Two thermoelectric modules need their hot side cooled: 145 W in all in normal cooling, at no more than 35 K above the room.

Datum: the middle of your top face. The modules, 40 x 40, press on it at (±31, 0). M4 x 30 screws with disc springs and 9 mm washers come from below at (±31, ±30). They pull 570 N each into threads that start 16 mm above the face. A drip tray stands on the face along x = ±83, and its 10 mm hose goes down at (71, 45).

You stand on a steel bridge 45 mm below the face, held by M3 screws from below at (±70, ±59). A 92 mm fan under its round opening blows about 50 m³/h upward. Its nuts and screw ends stand up to 2.6 mm above the bridge at (±41.25, ±41.25). The air must leave at both x ends, where ducts begin at x = ±85.8. A flat thermal cut-out, 8 mm wide, needs an M3 thread in the front side near x = -78. 3,000 a year.

Air comes from below and leaves at both ends, so the fins point down and run along x. One constant section does that, and 3,000 a year justifies its own die in 6063-T6.

Twenty fins, 34 high and 168 long, give 0.23 m². At about 23 W/m²K that is 0.19 K/W from fins to air, or 28 K for 145 W. At 50 m³/h the air itself warms by 9 K on its way out, on average by 4 K, so the sink runs about 32 K above the room on average. Under the modules it is hotter: each one's 73 W spreads through the base at about 0.05 K/W, which adds 4 K, and the grease adds about 1 K. The hot side is then about 37 K above the room, 2 K too much. As drawn, the sink misses the 35 K.

The section must change to 24 fins at a pitch of 4.2, equally thick and high. They give 0.27 m² and 0.16 K/W, so 23 K instead of 28 K, and about 32 K in all at the hot side. Their gaps are about 13 times as deep as wide, harder on the die but still extrudable, and slow the air a little, so this is to be tested with the fan.

As drawn, the section is easier to extrude. The fins taper from 1.8 to 1.4 mm at a pitch of 5, so the gaps are about ten times as deep as wide, which a die can bear.

The base is 8 mm thick and is faced flat after sawing, for the modules. Side legs 3 mm thick close the channels and end in feet that take the M3 screws.

Bores of 12 mm through the fins let screws, springs and a key reach seats 5.5 mm below the top face, and another passes the hose. The cut-out screws into the edge of the base, close to the heat.

The part in build123d (millimetres):

```python
"""Heat sink; z = 0 is the underside of its feet, 45 below the brief's datum."""

from build123d import *

UP = (Align.CENTER, Align.CENTER, Align.MIN)
CUT = Mode.SUBTRACT


def four(x, y):
    return [(-x, -y), (x, -y), (-x, y), (x, y)]


RECESS_Z = 150
BLOCK_Z = RECESS_Z + 2
SPREADER_T = 11
PEDESTAL_H = 12
SPREADER_Z = BLOCK_Z - SPREADER_T
LUG_THREAD = 5.2
SINK_CUTOUT_X = -78
MODULE_T = 4
MODULE_X = 31
SINK_TOP = SPREADER_Z - PEDESTAL_H - MODULE_T
CLAMPS, CLAMP_SEAT, FIN_BORE = four(MODULE_X, 30), 5.5, 12
DRAIN_AT = (71, 45)
COLLAR_SIZE = (168, 118, 3)
SINK_L, SINK_HALF, SINK_BASE, SINK_LEG, SINK_FOOT_HALF, SINK_FOOT_T = COLLAR_SIZE[0], 55, 8, 3, 63, 5
FIN_COUNT, FIN_PITCH, FIN_ROOT, FIN_TIP, FIN_H = 20, 5, 1.8, 1.4, 34  # 0.19 K/W from fins to air at 50 m3/h
SINK_SCREWS = four(70, 59)
BRIDGE_Z = 80


def sink_section(stock=0.0):
    """The extruded section as (y, z), from the feet upward; stock is left on the seat."""
    top, root = SINK_TOP - BRIDGE_Z + stock, SINK_TOP - BRIDGE_Z - SINK_BASE
    half = []
    for k in range(FIN_COUNT // 2):
        y = (k + 0.5) * FIN_PITCH
        half += [(y - FIN_ROOT / 2, root), (y - FIN_TIP / 2, root - FIN_H), (y + FIN_TIP / 2, root - FIN_H), (y + FIN_ROOT / 2, root)]
    half += [(SINK_HALF - SINK_LEG, root), (SINK_HALF - SINK_LEG, 0), (SINK_FOOT_HALF, 0), (SINK_FOOT_HALF, SINK_FOOT_T), (SINK_HALF, SINK_FOOT_T), (SINK_HALF, top)]
    return half + [(-y, z) for y, z in reversed(half)]


FLIP = Rot(0, 180, 0)
AT_SINK_CUTOUT = Plane((SINK_CUTOUT_X, -SINK_HALF, SINK_TOP - SINK_BASE / 2), (0, 0, -1), (0, 1, 0)).location

with BuildPart() as sink:
    with BuildSketch(Plane.YZ):
        Polygon(*sink_section(), align=None)
    extrude(amount=SINK_L / 2, both=True)
    with Locations(*CLAMPS):
        Hole(4.5 / 2)
        Cylinder(FIN_BORE / 2, SINK_TOP - BRIDGE_Z - CLAMP_SEAT, align=UP, mode=CUT)
    with Locations(DRAIN_AT):
        Hole(FIN_BORE / 2)
    with Locations(Pos(0, 0, -BRIDGE_Z) * AT_SINK_CUTOUT * FLIP):
        CounterBoreHole(2.5 / 2, 3 / 2, LUG_THREAD, LUG_THREAD + 1)
    with Locations(*SINK_SCREWS):
        Hole(3 / 2, SINK_FOOT_T)

result = sink.part
```
